Design the lid of a flat pocket quadcopter; 200,000 a year. Datum: body centre, underside of the tray's wings; the tray's belly hangs 1.4 mm lower.

The lid lies in a rebate with its floor at z 7.1 and the rim at z 8.0. It also closes the tops of four lamp openings, 1.8 wide, in the walls at (±16.3, ±12.55), and runs out over the end walls of the four motor cradles, which are cut down to z 7.1 there. The tray's walls carry 16 catches, 0.4 deep, whose undersides rise by 35° from z 2.75 at the wall. They stand at (±15.1, ±25.7), (±33.8, ±22.5), (±22.4, ±15.7) and (±33.0, ±5.2).

The lid must also work the power switch at (0, 0): key top at z 6.5, travel 0.15, on a board whose top is at z 4.9. A hard thumb press must not crush the switch.

It keeps down two latch springs (y ±21.9 to ±25.7, top z 5.15), the camera (x −38, top z 6.9) and the charging jack (x 37.2, top z 4.5).

Service staff prise it off to change the battery. Our moulds fill no wall under 0.9 mm.

The lid is moulded in ABS, 0.9 mm thick, the least that fills and just the depth of the rebate.

Sixteen legs reach down to the catches. Each hook overlaps its catch by 0.3 mm. Over 4.4 mm of leg, 0.9 mm thick, that strains the root by 1.5 × 0.9 × 0.3 / 4.4² = 2%, which ABS stands for a few openings. A notch through the plate over each hook lets the mould form the hook's upper face without a slide.

The power button is a round tongue of 5.3 mm radius, freed by a 0.6 mm slit and left on a neck 5.4 mm wide. Under its middle is stuck a pad of 40 Shore A silicone, 1.4 mm across and 0.35 mm thick, which ends 0.25 mm above the key. The switch closes after about 0.47 mm of press: the gap, the key's travel of 0.15 mm and some 0.07 mm by which the pad yields. Two pegs at y ±2.5, one on each side of the pad, land on the board at 0.6 mm. The pad has then yielded 0.2 mm, at some 13 N, and the pegs take the further force. What the switch bears before that is to be tested. So is the pad's bond, for without the pad the button can't work the switch.

A moulded pip would save the pad, but not the switch. The key, at the end of its travel, would prop the pip, and even pegs as far out as y ±4.3 would land only once the tongue had bent 0.2 mm round it. For a thumb's force spread over the tongue (ABS of 2300 MPa, on average 9.2 mm wide, so I = 0.56 mm⁴) that takes 2 × 8 × 2300 × 0.56 × 0.2 / 4.3³ = 52 N, all of it through the switch. The pad is a piece of its own, which the model below leaves out.

Short ribs end 0.1 to 0.15 mm above the springs, camera and jack.

CAD program (CadQuery, mm):

```python
"""Top plate."""

import math
import cadquery as cq

ROTOR_X, ROTOR_Y = 44.8, 27.3
SKEW = 18  # of hinges and cradles
DRAFT = 0.7
SHUT_OFF = 3.5  # where steel shuts on steel
LAP = 0.3  # by which a cut runs past, or a rib into, a face
WALL, FLOOR, HEIGHT = 1.1, 0.9, 8.0
RIM = 0.7  # the wall's width beside the top plate
SIDE_Y, WAIST_Y = 27.0, 23.6
SHOULDER_X, WAIST_X, SIDE_R = 16.0, 24.0, 15.0
SLOT_X, SLOT_IN, SLOT_OUT = 16.8, 10.5, 14.6
FLARE_X, FLARE = 23.7, 24
NOSE_X = 43.1
NOSE_Y = 5.0
NOSE_DIP = 0.9
NOSE_R = 14
NOSE_CORNER = 1.2
TAIL_X = 42.0
BELLY = 1.4
LAMP_Y = 12.55
LAMP_W = 1.8
LENS_Z = 3.9
FENCE_T = 1.0
NEST_PLAY = 0.1
CHEEK_V = 5.7
PLATE_T, PLATE_GAP = 0.9, 0.1
PLATE_Z = HEIGHT - PLATE_T
EAVE_V, EAVE_U, EAVE_BACK = -4.75, 9.0, -6.3
TONGUE_R, TONGUE_NECK, TONGUE_ROOT, SLIT = 5.3, 5.4, 7.5, 0.6
PEG_D, PAD_GAP = 1.4, 0.25  # the gap lies between the switch and a soft pad, 0.35 thick, stuck under the tongue
PRESS_STOP_Y, OVERTRAVEL = 2.5, 0.2  # two pegs land on the board once the switch has closed; the pad yields the overtravel
SNAP_L = 2.8
SNAP_Z = 2.75
SNAP_PLAY = 0.05
HOOK_L, LEG_IN, LEG_T, LEG_END = 2.1, 0.5, 0.9, 1.75
SIDE_SNAP_TURN, SLOT_SNAP_X, SPINE_SNAP_X = 9, 22.4, 33.4
CORNER_SNAP_X = 33.8
RETURN_D = 2.7
RETURN_L = 3.8
BUTTON_T = 1.3
TRAVEL = 1.4
SEAT_Y = SIDE_Y - BUTTON_T - RETURN_L  # of the return spring
BAR_Z = FLOOR + 0.05
BAR_T = 1.5
BOARD_T = 0.8
BOARD_Z = 4.1
BOARD_TOP = BOARD_Z + BOARD_T
SWITCH_TRAVEL = 0.15  # B3U-1000P
CAMERA_W = 6.0
CAMERA_T = 2.2
BARREL_L = 2.2
CAMERA_X = -41.25
JACK = (3.6, 3.6, 5.0)
JACK_X = 37.2
SIN, COS = math.sin(math.radians(SKEW)), math.cos(math.radians(SKEW))


def tan(degrees):
    return math.tan(math.radians(degrees))


def xy(u, v):
    """A place in the rear right cradle, in the tray's x and y."""
    return ROTOR_X - u * SIN + v * COS, ROTOR_Y - u * COS - v * SIN


def u_at(y, v):
    return (ROTOR_Y - y - v * SIN) / COS


def flare_y(x):
    return SLOT_IN - (x - FLARE_X) * tan(FLARE)


def flipped(points, sx=1, sy=1):
    return [(sx * p[0], sy * p[1], *p[2:]) for p in (points if sx * sy > 0 else points[::-1])]


def inset(points, by):
    """An anticlockwise outline of corners (x, y, radius), moved inward."""
    moved = []
    for before, here, after in zip([points[-1], *points], points, [*points[1:], points[0]]):
        a, b = (cq.Vector(q[0] - p[0], q[1] - p[1]).normalized() for p, q in ((before, here), (here, after)))
        shift = cq.Vector(-a.y - b.y, a.x + b.x) * (by / (1 + a.dot(b)))
        radius = here[2] - math.copysign(by, a.cross(b).z) if here[2:] and here[2] else 0
        moved.append((here[0] + shift.x, here[1] + shift.y, radius if radius > 0.15 else 0))
    return moved


def outline(points):
    """The face inside corners (x, y) or (x, y, radius)."""
    sketch = cq.Sketch().polygon([p[:2] for p in [*points, points[0]]])
    for x, y, radius in (p for p in points if p[2:] and p[2]):
        sketch = sketch.vertices(cq.selectors.NearestToPointSelector((x, y, 0))).fillet(radius).reset()
    return sketch


def sheet(sketch):
    """A sketch, as thick as the top plate and level with it."""
    return cq.Workplane("XY", origin=(0, 0, PLATE_Z)).placeSketch(sketch).extrude(PLATE_T)


def block(xs, ys, top, bottom, lean=DRAFT):
    """A block that hangs from its top; it narrows on the way down by lean degrees."""
    (x0, x1), (y0, y1) = xs, ys
    return (
        cq.Workplane("YX", origin=((x0 + x1) / 2, (y0 + y1) / 2, top))
        .rect(y1 - y0, x1 - x0)
        .extrude(top - bottom, taper=lean)
    )


def both_sides(part):
    return part.mirror("XZ", union=True)


def four_corners(part):
    return both_sides(part).mirror("YZ", union=True)


def spine_outline():
    """The right half of tail and nose: the tail from its tip to the flare's start, the nose from the flare's start to its tip."""
    tail = [(TAIL_X, flare_y(TAIL_X)), (FLARE_X, SLOT_IN)]
    nose = [(-FLARE_X, SLOT_IN), (-FLARE_X - (SLOT_IN - NOSE_Y) / tan(FLARE), NOSE_Y), (-NOSE_X, NOSE_Y, NOSE_CORNER)]
    return tail, nose


def closed(half):
    return [*half, (NOSE_DIP - NOSE_X, 0, NOSE_R), *flipped(half, sy=-1)]


def body_outline():
    inner = -CHEEK_V
    wing = [
        (SLOT_X, SLOT_IN),
        (SLOT_X, SLOT_OUT),
        xy(u_at(SLOT_OUT, inner), inner),
        xy(u_at(WAIST_Y, inner), inner),
        (WAIST_X, WAIST_Y, SIDE_R),
        (SHOULDER_X, SIDE_Y, SIDE_R),
    ]
    tail, nose = spine_outline()
    return closed([*tail, *wing, *flipped(wing, sx=-1), *nose])


def snap_places():
    """One corner's four of the 16 snaps: each on the wall's inner face, with its y pointing inward."""
    bend = math.atan2(SIDE_Y - WAIST_Y, WAIST_X - SHOULDER_X)
    up = (0, 0, 1)
    side = cq.Location((SHOULDER_X - SIDE_R * math.tan(bend / 2), SIDE_Y - SIDE_R, 0), up, 180 - SIDE_SNAP_TURN) * cq.Location((0, WALL - SIDE_R, 0))
    corner = cq.Location((CORNER_SNAP_X, WAIST_Y - WALL, 0), up, 180)
    slot = cq.Location((SLOT_SNAP_X, SLOT_OUT + WALL, 0))
    spine = cq.Location((SPINE_SNAP_X, flare_y(SPINE_SNAP_X), 0), up, 180 - FLARE) * cq.Location((0, WALL, 0))
    return [side, corner, slot, spine]


def at_snaps(part):
    solid = part.solids().val()
    return four_corners(cq.Workplane(obj=cq.Compound.makeCompound([solid.moved(place) for place in snap_places()])))


def tapered(low, high):
    """A block between two level rectangles (half length, y0, y1, z)."""
    wires = [
        cq.Wire.makePolygon([cq.Vector(-x, y0, z), cq.Vector(x, y0, z), cq.Vector(x, y1, z), cq.Vector(-x, y1, z)], close=True)
        for x, y0, y1, z in (low, high)
    ]
    return cq.Workplane(obj=cq.Solid.makeLoft(wires, True))


def eave():
    """Where the top plate runs over a cradle's end wall."""
    y = WAIST_Y - RIM - PLATE_GAP
    back = -CHEEK_V - WALL - 0.3
    gate = u_at(SLOT_OUT + RIM + PLATE_GAP, EAVE_BACK)
    points = [(u_at(y, back), back), (u_at(SLOT_OUT + RIM + PLATE_GAP, back), back), (gate, EAVE_BACK), (EAVE_U, EAVE_BACK), (EAVE_U, EAVE_V), (u_at(y, EAVE_V), EAVE_V)]
    return [xy(*p) for p in points]


def plate_windows():
    """Notches over the snap hooks, and the slit round the power tongue."""
    high, half = HEIGHT + 0.5 - SNAP_Z, SNAP_L / 2
    notch = tapered(
        (half - high * tan(SHUT_OFF), RIM - WALL - LAP, LEG_IN - high * tan(DRAFT), SNAP_Z - SNAP_PLAY),
        (half, RIM - WALL - 2 * LAP, LEG_IN, HEIGHT + 0.5),
    )
    slit = (
        cq.Sketch()
        .circle(TONGUE_R + SLIT)
        .push([(TONGUE_ROOT / 2, 0)])
        .rect(TONGUE_ROOT, TONGUE_NECK + 2 * SLIT)
        .reset()
        .circle(TONGUE_R, mode="s")
        .push([((TONGUE_ROOT + 1) / 2, 0)])
        .rect(TONGUE_ROOT + 1, TONGUE_NECK, mode="s")
        .reset()
    )
    return at_snaps(notch), sheet(slit)


def make_top_plate():
    notches, slit = plate_windows()
    half, catch = SNAP_L / 2 + 0.1, SNAP_Z - SNAP_PLAY
    leg = tapered((half, LEG_IN - 0.1, LEG_IN + LEG_T, PLATE_Z), (half - 0.05, LEG_IN - 0.1, LEG_IN + LEG_T - 0.05, LEG_END))
    hook = (
        cq.Workplane("YZ", origin=(-HOOK_L / 2, 0, 0))
        .polyline([(PLATE_GAP, catch), (PLATE_GAP, catch - LAP), (LEG_IN - 0.1, LEG_END), (LEG_IN, LEG_END), (LEG_IN, catch)])
        .close()
        .extrude(HOOK_L)
    )
    lamp_lid = block((SLOT_X - WALL, SLOT_X - 0.1), (LAMP_Y - LAMP_W / 2 + 0.05, LAMP_Y + LAMP_W / 2 - 0.05), HEIGHT, PLATE_Z, 0)
    plate = (
        sheet(outline(inset(body_outline(), RIM + PLATE_GAP)))
        .union(four_corners(sheet(outline(eave()))))
        .union(four_corners(lamp_lid))
        # Snap legs with their hooks
        .union(at_snaps(leg.union(hook)))
        .cut(notches)
        .cut(slit)
    )

    # The tongue's two stops, with room for the soft pad between them, and keepers over latch springs, camera and jack
    peg_l = PLATE_Z - (BOARD_TOP + PAD_GAP + SWITCH_TRAVEL + OVERTRAVEL)
    peg = cq.Workplane(
        obj=cq.Solid.makeCone(PEG_D / 2, PEG_D / 2 - peg_l * tan(3), peg_l, cq.Vector(0, PRESS_STOP_Y, PLATE_Z), cq.Vector(0, 0, -1))
    )
    spring_keeper = block((-WALL / 2, WALL / 2), (SEAT_Y + 0.15, SEAT_Y + RETURN_L - TRAVEL - 0.15), PLATE_Z, BAR_Z + BAR_T + RETURN_D + 0.15)
    camera_keeper = block(
        (CAMERA_X + BARREL_L + LAP, CAMERA_X + BARREL_L + CAMERA_T - LAP),
        (-CAMERA_W / 3, CAMERA_W / 3),
        PLATE_Z,
        LENS_Z + CAMERA_W / 2 + NEST_PLAY,
        0,
    )
    jack_keeper = block((JACK_X - JACK[0] / 2, JACK_X + JACK[0] / 2), (-FENCE_T / 2, FENCE_T / 2), PLATE_Z, FLOOR - BELLY + JACK[2] + NEST_PLAY)
    return plate.union(both_sides(peg)).union(both_sides(spring_keeper)).union(camera_keeper).union(jack_keeper)


result = make_top_plate()
```
